- Last-resort stop for the turning column of a robot arm: it absorbs one runaway and is then replaced.
- It lies in an arc-shaped groove in the iron base. Datum: the column's axis. Groove: mean radius 143 mm, 18 mm wide, 27 mm deep, with a closed end rounded to 9 mm radius.
- A loose steel block, 17.8 mm wide and 42 mm high, slides in the same groove and strikes the pad. It must run free until its face is 46° from the centre of the groove's rounded end.
- The column turns 44 mm above the groove's floor; the part may not stand above the groove in normal use.
- From 6° ahead of the block's striking face, the column's underside has a pocket 34 mm deep, between the radii of 127 and 148 mm and 48° long. It keeps this place as column and block turn on together.
- Energy: 1,300 J in one stroke. The push must stay under 40 kN.
- Oil mist, 5 to 45 °C.
- 600 a year, one for each end of the groove.

Stopping 1,300 J under 40 kN takes a long stroke, so the pad should crush and not spring back. I choose HDPE, which yields at about 33 MPa, and fill the whole 46° of free groove: 115 mm along the mean radius.

The section is 17.8 x 24 mm, so crushing starts at 33 x 427 = 14 kN. As the pad shortens it thickens, and the force rises. By p·A·L·ln(L/(L−s)) it takes 1,300 J in about 63 mm and ends near 31 kN, an estimate to be tested. The groove's walls, 0.1 mm away on each side, stop it from buckling sideways. Upward only the screw at its far end holds it, and it is 4.8 times as long as it is high: the test must also show that it crushes and doesn't bow out of the groove.

It can swell into the room above. Shortened by 63 mm it would be 53 mm high, more than the 44 mm under the column, so it needs the column's pocket too. Its 49 cm³ then have 41 cm³ between the groove's floor and the column, and 18 cm³ in the pocket straight above the groove.

It is milled from plate. One end is round to fill the groove's end, and a 4.5 mm hole there takes an M4 screw, well away from the struck face. The 24 mm height leaves 3 mm for a low screw head.

The model, in CadQuery:

```python
"""A1 stop pad. It fills an end of the dog's groove, which guides it; crushed, it swells into the room above."""

import math
import cadquery as cq


def polar(radius, angle):
    return radius * math.cos(math.radians(angle)), radius * math.sin(math.radians(angle))


def both(size, middle=0):
    return middle - size, middle + size


DRAG_R = 143
DRAG_W = 18
DOG_PLAY = 0.2
DRAG_PAD_ANGLE = 46
DRAG_PAD_H = 24
DRAG_PAD_CLEARANCE = 4.5  # M4

half_width = (DRAG_W - DOG_PLAY) / 2
inner, outer = both(half_width, DRAG_R)

pad = (
    cq.Workplane("XY")
    .moveTo(*polar(outer, -DRAG_PAD_ANGLE))
    .threePointArc(polar(outer, -DRAG_PAD_ANGLE / 2), (outer, 0))
    .threePointArc((DRAG_R, half_width), (inner, 0))
    .threePointArc(polar(inner, -DRAG_PAD_ANGLE / 2), polar(inner, -DRAG_PAD_ANGLE))
    .close()
    .extrude(DRAG_PAD_H)
    .faces(">Z")
    .workplane(origin=(DRAG_R, 0, DRAG_PAD_H))
    .hole(DRAG_PAD_CLEARANCE)
)

result = pad
```
